- Three motor leads leave a drone's hollow arm and enter its sealed body. This part closes the arm's bore round them.
- Bore: 10 mm, smooth, open at the inner end of the arm.
- Leads: three, each 2 mm across, side by side in a level row with 0.1 mm between them. The row lies 1.2 mm below the bore's centre.
- The leads already have their connectors on when this part goes in.
- Dust and spray, IP53; -20 to +55 °C; motor vibration.
- It must come out again when the arm is changed.
- Two per craft, 240 a year.

The connectors are wider than the leads, so a plug with closed holes could not be threaded on. This one has a slit from its rim to the lead slot. The leads are laid in sideways and the plug is then pushed into the bore.

It is solid silicone, which stays soft at -20 °C. At 10.6 mm across it is 0.6 mm larger than the bore. That squeeze holds it in place against vibration and shuts the 0.3 mm slit.

One slot, 6.2 x 2 mm and 1.2 mm off centre, takes all three leads. Small hollows remain between round leads, and the rubber has to press into them; a spray test must show that it does. The 5 mm length gives the leads a long seat.

The shape is the same all the way through, so it is laser cut from 5 mm sheet without a mould.

The model, in build123d:

```python
"""Rear arm plug. z runs along the bore, and x points up in the arm."""

from build123d import *

PLUG_T, PLUG_SQUEEZE = 5, 0.3  # solid rubber round the leads, squeezed 6% across, and 16% where it is thinnest, at the ends of the lead slot
ARM_BORE = 10
MOTOR_LEAD = 2
LEAD_GAP = 0.1
MOTOR_LEAD_AT = -1.2


def lead_plug(bore, *slots):
    """A rubber plug, larger than its bore, with slots (x, length, width, angle) that the leads fill. They are laid in through a slit, which the bore shuts."""
    with BuildPart() as plug:
        with BuildSketch():
            Circle(bore / 2 + PLUG_SQUEEZE)
            for x, length, width, angle in slots:
                with Locations((x, 0)):
                    SlotOverall(length, width, angle, mode=Mode.SUBTRACT)
            with Locations((slots[0][0], 0)):
                Rectangle(bore, 0.3, align=(Align.MAX, Align.CENTER), mode=Mode.SUBTRACT)
        extrude(amount=PLUG_T)
    return plug.part


MOTOR_SLOT = (MOTOR_LEAD_AT, 3 * MOTOR_LEAD + 2 * LEAD_GAP, MOTOR_LEAD, 90)

result = lead_plug(ARM_BORE, MOTOR_SLOT)
```
